We need one cover that closes and clamps the pivot ends of a robot's linkage: ten per robot, 200 a year.

Every pivot pin is 25 mm in diameter with an M10 thread in its end. In four places the cap must press on the inner ring of a 25 × 52 ball bearing. Take that ring's face as zero; the pin's end lies 0.6 mm below it. A circlip 2 mm thick lies on the outer ring, and its lugs reach in to a diameter of 39. The surrounding bore is 52 mm and its mouth is at 5.4 mm. Bore, circlip and outer ring turn against the cap, so it must touch none of them.

In the other six places it presses on the flat face round a 25 mm hole, with the pin's end 1 mm below that face.

The load is the screw's own clamping force. Dust should be kept from the bearing, and nothing should catch a sleeve or a cable.

Two kinds of seat, one part: a stepped disc does both. It is turned from C45 bar and blackened. At 200 a year a lathe makes it without special tooling.

The hub is 33 mm in diameter and 2.5 high. It is wide enough to bear round the 25 mm pin, and passes the circlip's lugs with 3 mm to spare on each side. Its height lifts the rim 0.5 mm over the 2 mm circlip, so the turning parts run free.

The rim is 48 mm across and 5 thick. In the 52 mm bore that leaves a 2 mm gap all round, narrow enough to keep coarse dust off the bearing. It stands only about 2 mm out of the bore.

One countersunk M10 in the middle clamps it. The head sinks flush into the 7.5 mm total thickness, and 0.8 mm chamfers break the edges. On the flat seats 2.5 mm stays open under the rim, too narrow for the cables.

The part in CadQuery (millimetres):

```python
"""Pivot cap."""

import cadquery as cq

CLEAR = {3: 3.4, 4: 4.5, 5: 5.5, 6: 6.6, 8: 9, 10: 11, 12: 13.5, 16: 17.5, 20: 22}
SUNK_HEAD = 22.4  # ISO 10642 M10
EYE_COLLAR = 33
EYE_CAP = 48
CAP_T = 7.5
CAP_HUB = 2.5
LEAD = 0.8

collar = cq.Workplane("XY").circle(EYE_COLLAR / 2).extrude(CAP_HUB).edges("<Z").chamfer(LEAD)
cap = (
    cq.Workplane("XY", origin=(0, 0, CAP_HUB))
    .circle(EYE_CAP / 2)
    .extrude(CAP_T - CAP_HUB)
    .edges("<Z or >Z")
    .chamfer(LEAD)
)

result = (
    cap.union(collar)
    .faces(">Z")
    .workplane(origin=(0, 0, 0))
    .cskHole(CLEAR[10], SUNK_HEAD, 90)
)
```
